A tablet of about 0.5 kg, 158 × 244 mm, is held in a robot's screen housing by a metal plate behind it, 190 × 188 mm and on the same centre. Between the two lies a gap of nominally 2 mm, which varies with the moulded housing. This part fills the gap, so that the tablet sits without rattling and its back is not pressed at single points.

The tablet's sockets and plugs need a free field of 136 × 104 mm in the middle of the plate. Fingers tap the screen all day, and the inside is warm and dry. The need is 1,000 a year.

The gap varies, so the filler has to be soft: a foam sheet 3 mm thick, squeezed to 2 mm. The 1 mm of squeeze takes up the housing's tolerance and still presses the tablet forward against its frame.

The pad is a frame of 154 × 170 mm with 8 mm corners. It stays 2 mm inside the tablet's sides and 9 mm inside the plate's upper and lower edges, so no foam hangs over. The window matches the free field of 136 × 104 mm. That leaves bands 33 mm wide above and below, which carry most of the force, and 9 mm strips at the sides, which keep the frame in one piece while it is stuck to the plate.

A steel-rule die cuts outline and window in one stroke.

CAD program (build123d, mm):

```python
"""Screen pad. The common centre of tablet and plate lies at x = 0, y = 6; the face at z = 0 is stuck to the plate."""

import math
from build123d import *

PAD_T = 3
TABLET_V = 6
SOCKET_BAY = (-16, 18, 32, 52)
PLUG_L = 30
PLUG_TRAVEL = 20  # free behind the USB-A plug in the tablet's socket, which needs 12 to come out


def oblong(x0, x1, y0, y1, radius=0):
    return [(x0, y0, radius), (x1, y0, radius), (x1, y1, radius), (x0, y1, radius)]


def centred(width, height, radius=0, at=(0, 0)):
    return oblong(at[0] - width / 2, at[0] + width / 2, at[1] - height / 2, at[1] + height / 2, radius)


def outline(corners, grow=0.0):
    """A face through corners (x, y, radius), offset outward by grow."""
    points = [Vector(c[0], c[1]) for c in corners]
    hand = math.copysign(1, sum(a.cross(b).Z for a, b in zip(points, points[1:] + points[:1])))
    bends = []
    for k, corner in enumerate(corners):
        come, go = (points[k] - points[k - 1]).normalized(), (points[(k + 1) % len(points)] - points[k]).normalized()
        turn = math.atan2(come.cross(go).Z, come.dot(go))
        tip = points[k] + Vector(come.Y + go.Y, -come.X - go.X) * (hand * grow / (1 + come.dot(go)))
        radius = max(corner[2] + grow * hand * math.copysign(1, turn), 0.3) if len(corner) > 2 and corner[2] else 0
        leg = radius * math.tan(abs(turn) / 2)
        bends.append((tip - come * leg, tip + (go - come).normalized() * (radius / math.cos(turn / 2) - radius), tip + go * leg) if radius else (tip,))
    edges = []
    for before, bend in zip(bends[-1:] + bends, bends):
        edges.append(Edge.make_line(before[-1], bend[0]))
        if len(bend) == 3:
            edges.append(Edge.make_three_point_arc(*bend))
    return Face(Wire(edges))


TABLET_PLUG_WINDOW = centred(2 * (SOCKET_BAY[1] + PLUG_L + PLUG_TRAVEL), 104, 8, (0, TABLET_V))
corners = centred(154, 170, 8, (0, TABLET_V))
thickness = PAD_T
windows = [TABLET_PLUG_WINDOW]
grow = 0.0

with BuildPart() as piece:
    with BuildSketch():
        add(outline(corners, grow))
        for window in windows:
            add(outline(window), mode=Mode.SUBTRACT)
    extrude(amount=thickness)

result = piece.part
```
